- Houses the microswitch that stops a pressure washer's motor, close beside the wet pump head. Mains voltage inside.
- Datum: the axis of a 5 mm pin that works the switch; x runs outward along it from the pump's centre, y level across it.
- Pin: ends at x 61.5 and moves 3 mm outward. The button's tip must sit on the axis at x 62.6.
- Pump head: underside 8 mm above the axis, with M4 threads at x 38.5, y ±20. A threaded cap round the pin ends at x 53.5 and may weep.
- Switch: 27.8 x 15.9 x 10.3 mm, two diagonal fixing holes, 22.2 and 10.3 mm apart along its sides. The button is on a long side, 6.3 mm off its middle, with its tip 10.75 mm out from the switch's centre; the hole next to that side is at the other end from the button.
- A rubber grommet for an 8 mm hole in a 2 mm wall seals the pin.
- Two 3 mm wires leave downward. 50,000 a year.

Water will drip here, so the box is closed on top and open at the bottom, where a lid and gasket close it. Live contacts ask for a flame-retardant grade: PA6-GF30 V0, injection moulded with 2 mm walls and 1 degree of draft.

The box is 33 x 56 mm and 30 mm deep. Two arms carry it from the head's underside. Its wall stands 3.7 mm clear of the weeping cap, and water falls out between the arms. The screw heads sit up inside the arms, under 3 mm floors.

Two posts hang from the roof and hold the switch by its own holes, with the button on the pin's axis. Hood and switch thus locate from the same head as the pin. A slide in the mould forms the 8 mm hole for the grommet. Two ears outside the box take the lid's screws, so that no screw passes through the sealed room.

CAD program (CadQuery, mm):

```python
"""Switch hood. Hangs under the head on two arms; what weeps from the cap round the pin drips off between them."""

import math
import cadquery as cq

SIDES = (-1, 1)
WALL = 3
PIN_GROMMET = (8, 4.8, 2)
BOX_WALL = 2
BOX_EAR = 2.8
SWITCH_HOOD = dict(width=33, length=56, depth=30)
HEAD_LOW = 8
STEM_END = 61.5
HOOD_AT, HOOD_SCREWS = (73.5, -2, -13), [(38.5, s * 20) for s in SIDES]


def tan(degrees):
    return math.tan(math.radians(degrees))


def slab(origin, width, height, radius, depth):
    """A rounded oblong drawn up from its origin with 1 degree of draft."""
    outline = cq.Sketch().rect(width, height).vertices().fillet(radius)
    return cq.Workplane("XY", origin=origin).placeSketch(outline).extrude(depth, taper=1)


MICROSWITCH = (STEM_END + 11.85, 6.3, 5.15)
MICROSWITCH_HOLES = [(-5.15, 11.1), (5.15, -11.1)]  # V3 pattern


def box_body(inset, width, length, depth):
    """A switch box stands on its rim."""
    return slab(HOOD_AT, width - 2 * inset, length - 2 * inset, 5 - inset, depth - inset)


def box_ears(length):
    return [(0, s * (length / 2 + BOX_EAR)) for s in SIDES]


HOOD_WALL = HOOD_AT[0] - SWITCH_HOOD["width"] / 2 - HOOD_AT[2] * tan(1)

low = HOOD_AT[2]
ears = box_ears(SWITCH_HOOD["length"])

room = box_body(BOX_WALL, **SWITCH_HOOD).cut(
    cq.Workplane("XY", origin=MICROSWITCH)
    .pushPoints(MICROSWITCH_HOLES)
    .circle(6.5 / 2)
    .extrude(12, taper=-1)
)

# box with its ears
hood = (
    box_body(0, **SWITCH_HOOD)
    .union(cq.Workplane("XY", origin=HOOD_AT).pushPoints(ears).circle(8 / 2).extrude(10, taper=1))
    .cut(
        cq.Workplane("XY", origin=(HOOD_AT[0], HOOD_AT[1], low + 10))
        .pushPoints(ears)
        .circle(2.5 / 2)
        .extrude(-10, taper=0.5)
    )
)

# arms and their screw posts
for x, y in HOOD_SCREWS:
    post = cq.Workplane("XY", origin=(x, y, low)).circle(12.6 / 2).extrude(HEAD_LOW - low, taper=1)
    arm = slab((x + 12.25, y, low), 15.5, 3, 0.5, HEAD_LOW - low)
    hood = hood.union(post).union(arm)

hood = (
    hood.cut(
        cq.Workplane("XY", origin=(0, 0, low))
        .pushPoints(HOOD_SCREWS)
        .circle(8.7 / 2)
        .extrude(HEAD_LOW - WALL - low, taper=0.5)
    )
    .cut(cq.Workplane("XY").pushPoints(HOOD_SCREWS).circle(4.3 / 2).extrude(HEAD_LOW))
    .cut(room)
    .cut(cq.Workplane("YZ", origin=(HOOD_WALL - 1, 0, 0)).circle(PIN_GROMMET[0] / 2).extrude(4))
    .cut(
        cq.Workplane("XY", origin=MICROSWITCH)
        .pushPoints(MICROSWITCH_HOLES)
        .circle(2.4 / 2)
        .extrude(9.5, taper=0.5)
    )
)

result = hood
```
